Give a wrist's mitre shaft a bearing housing that goes in from behind; 300 are needed each year. All distances are behind the wrist's centre.

The shaft runs in two 6906 bearings (30 × 47 × 9), at 76 to 85 and 125 to 134. Their inner rings are held by a collar in front and a circlip behind, which turns and is 39 across. The iron wrist housing has a recess of 84, 6 deep, from its rear face at 199, then a machined bore of 62 down to 139; ahead of that is a rough 65 mm hole. A reducer bolts to the rear face and has a recess of 84 too, 4 deep. The two must be concentric.

The gear pushes sideways with 1.5 kN, 25 from the centre. That puts 3.2 kN on the front bearing and 1.7 on the rear one. Greased, 2,400 rpm.

Both bearings lie ahead of the machined bore, so the housing is a stiff sleeve that reaches 63 mm out of it. At the bore's mouth, bending is 1.5 kN × 114 mm over 13,400 mm³, about 13 MPa. The 6 mm wall there is chosen for stiffness.

One flange, 84 across and 10 thick, fills both recesses. It centres the reducer on the wrist and is held between them, so it needs no screws.

I turn it from C45 tube and grind the outside and both seats in one holding, which keeps the bearings in line with the bore. The seats are 46.99, slightly tight on the outer rings. Between them the bore is 42, and its two ends are the shoulders that the outer rings rest against, one from each side. Behind the rear seat it opens to 50, so that the bearing goes in easily and the circlip turns clear.

The part in build123d (millimetres):

```python
"""Pinion sleeve. z runs forward from the wrist's centre, so distances behind it are negative."""

import math
from dataclasses import dataclass
from typing import NamedTuple
from build123d import *

EDGE = 0.5  # chamfer on turned corners
SLIP, TIGHT = 0.04, 0.01  # off a shaft that slides in; the step of a close fit
SEAL_LEAD = (2, 4)  # ISO 6194-1: depth and length of the taper on a shaft that enters a seal against its lip


@dataclass(frozen=True)
class Turned:
    """A round piece along z: steps (diameter, the z where each ends) from start; circlip grooves (diameter, z, width)."""

    start: float
    outside: tuple
    inside: tuple = ()
    grooves: tuple = ()
    mouth: float = EDGE  # the chamfer where the bore ends
    lead: int = 0  # the outside tapers for a lip seal at the start (-1) or the end (1)

    @property
    def end(self):
        return self.outside[-1][1]


def polar(radius, angle):
    return radius * math.cos(math.radians(angle)), radius * math.sin(math.radians(angle))


def circle_of(count, diameter, first=None):
    """A bolt circle; it starts half a step from the x axis unless its first angle is given."""
    return [polar(diameter / 2, (180 / count if first is None else first) + 360 * k / count) for k in range(count)]


FOREARM_LENGTH = 1210


class Reducer(NamedTuple):
    """Cycloidal reducer: the case's mounting face at z = 0, the carrier's face at z = out."""

    ratio: float
    flange_d: float
    flange: float
    pilot: float
    back: float
    nose_d: float
    nose: float
    core: float
    carrier: float
    out: float
    hub: float  # outside of the input
    case_screw: int
    case_bolts: list
    carrier_screw: int
    carrier_bolts: list
    pin: float  # the dowels in the carrier's face
    pins: list


J4_REDUCER = Reducer(59, 220, 18, 160, 34, 184, 28, 140, 184, 48, 56, 8, circle_of(16, 202), 8, circle_of(16, 156), 8, [(0, 78)])
BEARINGS = {"6002": (15, 32, 9), "6906": (30, 47, 9), "6909": (45, 68, 12), "6010": (50, 80, 16), "6812": (60, 78, 10), "NA6908": (40, 62, 40), "GE40": (40, 62, 28)}


def seat_of(bearing):
    """The bore that its outer ring is pressed into: lightly where a small or thin ring sits in steel or iron, and those have C3 clearance."""
    return BEARINGS[bearing][1] - (TIGHT if bearing in ("6002", "6906", "6909") else 2 * TIGHT)


J4_FACE = FOREARM_LENGTH - 247
BODY_BACK = J4_FACE - FOREARM_LENGTH + J4_REDUCER.out
SLEEVE_OD = 62
SLEEVE_FLANGE = 84
SLEEVE_BEARINGS = (-134, -85)  # where each begins
PINION_SLEEVE = Turned(BODY_BACK - 4, ((SLEEVE_FLANGE - SLIP, BODY_BACK + 6), (SLEEVE_OD - SLIP, SLEEVE_BEARINGS[1] + 9)),
                       ((50, SLEEVE_BEARINGS[0] - 1), (seat_of("6906"), SLEEVE_BEARINGS[0] + 9), (42, SLEEVE_BEARINGS[1]), (seat_of("6906"), SLEEVE_BEARINGS[1] + 9)))
CUT = Mode.SUBTRACT


def outline(points, plane=Plane.XY):
    """A face through corners (x, y) or (x, y, radius)."""
    with BuildSketch(plane) as sketch:
        with BuildLine():
            Polyline(*[point[:2] for point in points], close=True)
        make_face()
        for x, y, radius in (point for point in points if len(point) > 2):
            fillet(sketch.vertices().sort_by_distance((x, y, 0))[0], radius)
    return sketch.sketch


def revolved(points, plane=Plane.XY):
    """A solid of revolution about the plane's normal, through corners (radius, height) or (radius, height, corner radius)."""
    with BuildPart() as solid:
        revolve(outline(points, Plane(plane.origin, x_dir=plane.x_dir, z_dir=-plane.y_dir)), Axis(plane.origin, plane.z_dir))
    return solid.part


def seal_lead(radius, z, way):
    """The two corners of the taper on a shaft that ends at z and points that way, in the order of z."""
    return [(radius, z - way * SEAL_LEAD[1]), (radius - SEAL_LEAD[0], z)][::way]


def contour(start, steps, inside=False, mouth=EDGE, lead=0):
    """The corners (radius, z) of a row of steps, with every outer corner chamfered."""
    corners, z = [], start
    radii = [d / 2 for d, end in steps]
    for k, (radius, (d, end)) in enumerate(zip(radii, steps)):
        into = 1 if inside else -1
        first, last = [min(EDGE, into * (radii[other] - radius)) if 0 <= other < len(radii) else edge for other, edge in ((k - 1, EDGE), (k + 1, mouth))]
        corners += [(radius + into * first, z), (radius, z + first)] if radius and first > 0 else [(radius, z)]
        corners += [(radius, end - last), (radius + into * last, end)] if radius and last > 0 else [(radius, end)]
        z = end
    if lead < 0:
        corners[:2] = seal_lead(radii[0], start, lead)
    if lead > 0:
        corners[-2:] = seal_lead(radii[-1], z, lead)
    return [corner for corner, after in zip(corners, corners[1:] + [()]) if not after or math.dist(corner, after) > 1e-6]


spec = PINION_SLEEVE

outside, inside = contour(spec.start, spec.outside, lead=spec.lead), contour(spec.start, spec.inside or ((0, spec.end),), True, spec.mouth)
axis = [k for k, (radius, z) in enumerate(inside) if radius == 0]
with BuildPart() as blank:
    add(revolved(outside + [corner for k, corner in enumerate(inside) if k not in axis[1:-1]][::-1]))
    for d, z, width in spec.grooves:
        add(revolved([(d / 2, z), (d / 2 + 3, z), (d / 2 + 3, z + width), (d / 2, z + width)]), mode=CUT)

result = blank.part
```
